Pulled back 3.0 mm by a soft loop moulded on its rear, this part frees an SFP+ plug by pushing the cage's tab 0.3 mm past a latch post 2.65 wide and 0.65 high. From the stop (x 0) and underside (z 0), in mm: the post hangs below from its locking face at x 2.55 to x 5.15; the head is 13.1 wide, x -9.3 to 0, z -0.15 to rails topped at 9.05, 11.5 apart and free inside down to z 8.3, with a 10.3 wide lid block between; its side walls end at x -7.9 above z 6.1. Two 1.9 springs at y ±4.2, z 1.0 sit at x -8.5 and want 7.8 of length; a barb 1.2 wide faces forward at x -4.5, down to z -0.85; tracks at y ±1.33 to 2.8 end in 21° ramps, z 0.35 at x 2.5 to 1.65 at x 5.9. Width is limited to 14, or 5.1 beside the post; a hand may pull 50 N; 200,000 a year.

Guide, stops, spring seats and lifting fingers can all come from one sheet: 0.3 mm half-hard 304, yield 760 MPa, blanked and folded. The channel runs 0.15 mm clear of the head and hooks over its rails. A lanced tab in each side rests against the wall's end.

The floor is cut into five. Two lugs turn up to hold the springs. Two tines lie flush beside the post, 5.1 across, with raised toes that ride the ramps. Over 14 mm of length and 1.1 mm of deflection they see 1.5 x 193,000 x 0.3 x 1.1 / 14² = 490 MPa, and they widen towards the root to even the strain.

Between them a blade has a slot whose front edge starts 3.0 mm ahead of the barb's face and so ends the stroke. The strips beside it carry 50 / (2 x 0.45 x 0.3) = 185 MPa. The tail is T-shaped, with three 1.5 mm holes for the moulded loop to key into.

The part in FreeCAD (millimetres):

```python
"""Latch slider. Pulled back, its tines ride down the base's ramps and lift the cage's tab off the post."""

import FreeCAD as App
import Part
from FreeCAD import Vector
from math import copysign, cos, radians, tan

HEAD_X = -9.3
SHEET, SHEET_R, STROKE = 0.3, 0.3, 3.0
SLIDER_X, SLIDER_W, SLIDER_LOW, SLIDER_TOP = (HEAD_X, -0.3), 14.0, -0.6, 9.5
HOOK_W, HOOK_H = 1.7, 1.0
STOP_X, STOP_Z, STOP_Y, WINDOW_Z = (-8.5, -7.9), 6.7, 5.5, 7.8  # lanced tabs, the slider's stop at rest
BARB_X = (-6.5, -4.5)
TINE_ROOT, TINE_Y, ROOT_Y, TAPER_X = -8.5, (1.6, 2.55), 2.85, -1.2  # tines taper for an even strain
BLADE_W, WAY_W, WAY_X = 2.4, 1.5, (TINE_ROOT, BARB_X[1] + STROKE)  # the floor's blade, which snaps over the barb
JOG_X, JOG, HEEL_X, SHIN, TOE_Z, TOE_L = -0.9, 35, 4.8, 60, 1.4, 0.7  # the heel lifts the cage's tab, the toe rides the ramp
TOE_X = HEEL_X + (TOE_Z - SHEET / 2) / tan(radians(SHIN))
TAIL_X, TAIL_W, CROSS_L, CROSS_W = -13.6, 9.0, 1.2, 11.5  # tail and its cross bar
TAIL_HOLE_D, TAIL_HOLES = 1.5, [(-12.1, 2.8 * i) for i in (-1, 0, 1)]
SPRING_Y = 4.2
SPRING_D = 1.9
LUG_X, LUG_W, LUG_TOP, RELIEF = -0.7, SPRING_D, 1.9, 0.5
LUG_NOTCH = LUG_X - SHEET_R - RELIEF
TAB_LOW = 0.4
FLOOR, SIDE, TOP = SLIDER_LOW + SHEET / 2, (SLIDER_W - SHEET) / 2, SLIDER_TOP - SHEET / 2
LIP = SIDE - HOOK_W + SHEET
CHANNEL_PATH = [(0, FLOOR), (SIDE, FLOOR), (SIDE, TOP), (LIP, TOP), (LIP, SLIDER_TOP - HOOK_H)]
STOP_PATH = [*CHANNEL_PATH[:2], (SIDE, STOP_Z), (STOP_Y, STOP_Z)]
TINE_PATH = [(TINE_ROOT, FLOOR), (JOG_X, FLOOR), (JOG_X - SLIDER_LOW / tan(radians(JOG)), SHEET / 2), (HEEL_X, SHEET / 2),
             (TOE_X, TOE_Z), (TOE_X + TOE_L, TOE_Z)]
LUG_PATH = [(TINE_ROOT, FLOOR), (LUG_X + SHEET / 2, FLOOR), (LUG_X + SHEET / 2, LUG_TOP)]
TAIL_PATH = [(HEAD_X, FLOOR), (HEAD_X - RELIEF, FLOOR), (HEAD_X - RELIEF - (TAB_LOW - FLOOR), TAB_LOW), (TAIL_X, TAB_LOW)]


def left_side(path, t, r):
    """The points of a strip's left side: its start, three for the arc of each bend, and its end."""
    bend = r + t / 2
    points = [Vector(*p) for p in path]
    ways = [(b - a).normalize() for a, b in zip(points, points[1:])]
    lefts = [Vector(-way.y, way.x) * (t / 2) for way in ways]
    side = [points[0] + lefts[0]]
    for p, u, v, left_u, left_v in zip(points[1:], ways, ways[1:], lefts, lefts[1:]):
        half = u.getAngle(v) / 2
        inward = (v - u).normalize()
        back = bend * tan(half)
        shift = copysign(t / 2, u.cross(v).z)
        side += [p - u * back + left_u, p + inward * (bend / cos(half) - bend + shift), p + v * back + left_v]
    side.append(points[-1] + lefts[-1])
    return side


def strip(path, t, r):
    """The section of a strip t thick, bent at the inner radius r along a centre line."""
    left, right = left_side(path, t, r), left_side(path[::-1], t, r)
    curves = []
    for side, end in ((left, right[0]), (right, left[0])):
        start = side[0]
        for i in range(1, len(side) - 1, 3):
            curves += [Part.LineSegment(start, side[i]), Part.Arc(side[i], side[i + 1], side[i + 2])]
            start = side[i + 2]
        curves += [Part.LineSegment(start, side[-1]), Part.LineSegment(side[-1], end)]
    return Part.Face(Part.Wire([curve.toShape() for curve in curves]))


def across(path, ys):
    """A strip bent along a side view (x, z), extruded between ys."""
    section = strip(path, SHEET, SHEET_R)
    section.Placement = App.Placement(Vector(0, ys[0], 0), App.Rotation(Vector(1, 0, 0), 90))
    return section.extrude(Vector(0, ys[1] - ys[0], 0))


def along(path, xs):
    """A strip bent along an end view (y, z), extruded between xs."""
    section = strip(path, SHEET, SHEET_R)
    section.Placement = App.Placement(Vector(xs[0], 0, 0), App.Rotation(Vector(1, 1, 1), 120))
    return section.extrude(Vector(xs[1] - xs[0], 0, 0))


def block(xs, width, z_from, z_to):
    """A box between xs and between the two heights, centred across."""
    return Part.makeBox(xs[1] - xs[0], width, z_to - z_from, Vector(xs[0], -width / 2, z_from))


def prism(outline, z_from, z_to):
    """An outline (x, y), extruded between the two heights."""
    points = [Vector(x, y, z_from) for x, y in outline]
    return Part.Face(Part.makePolygon(points + points[:1])).extrude(Vector(0, 0, z_to - z_from))


lug_y = (SPRING_Y - LUG_W / 2, SPRING_Y + LUG_W / 2)

slider = (
    along(CHANNEL_PATH, SLIDER_X)
    .cut(block(STOP_X, SLIDER_W + 1, STOP_Z - SHEET_R - SHEET / 2, WINDOW_Z))
    .fuse(along(STOP_PATH, STOP_X))
)

# the floor parts into blade, tines and spring lugs, and ends behind in the pull tab's tail
gap = prism([(TINE_ROOT, BLADE_W / 2), (0, BLADE_W / 2), (0, lug_y[1] + RELIEF), (LUG_NOTCH, lug_y[1] + RELIEF),
             (LUG_NOTCH, lug_y[0]), (TINE_ROOT, lug_y[0])], -1, 1)
taper = prism([(TINE_ROOT, TINE_Y[1]), (TAPER_X, TINE_Y[1]), (TINE_ROOT, ROOT_Y)],
              FLOOR - SHEET / 2, FLOOR + SHEET / 2)
slider = (
    slider.cut(gap)
    .fuse(across(LUG_PATH, lug_y))
    .fuse(across(TINE_PATH, TINE_Y))
    .fuse(taper)
    .fuse(across(TAIL_PATH, (0, TAIL_W / 2)))
    .removeSplitter()
)
slider = slider.fuse(slider.mirror(Vector(0, 0, 0), Vector(0, 1, 0))).removeSplitter()

tail_holes = [Part.makeCylinder(TAIL_HOLE_D / 2, 1, Vector(x, y, 0)) for x, y in TAIL_HOLES]
way = block(WAY_X, WAY_W, -1, 0)
way = way.makeFillet(SHEET / 2, [edge for edge in way.Edges if edge.BoundBox.ZLength > 0.5])
slider = slider.fuse(block((TAIL_X, TAIL_X + CROSS_L), CROSS_W, TAB_LOW - SHEET / 2, TAB_LOW + SHEET / 2))
for tool in [*tail_holes, way]:
    slider = slider.cut(tool)

result = slider.removeSplitter()
Part.show(result)
```
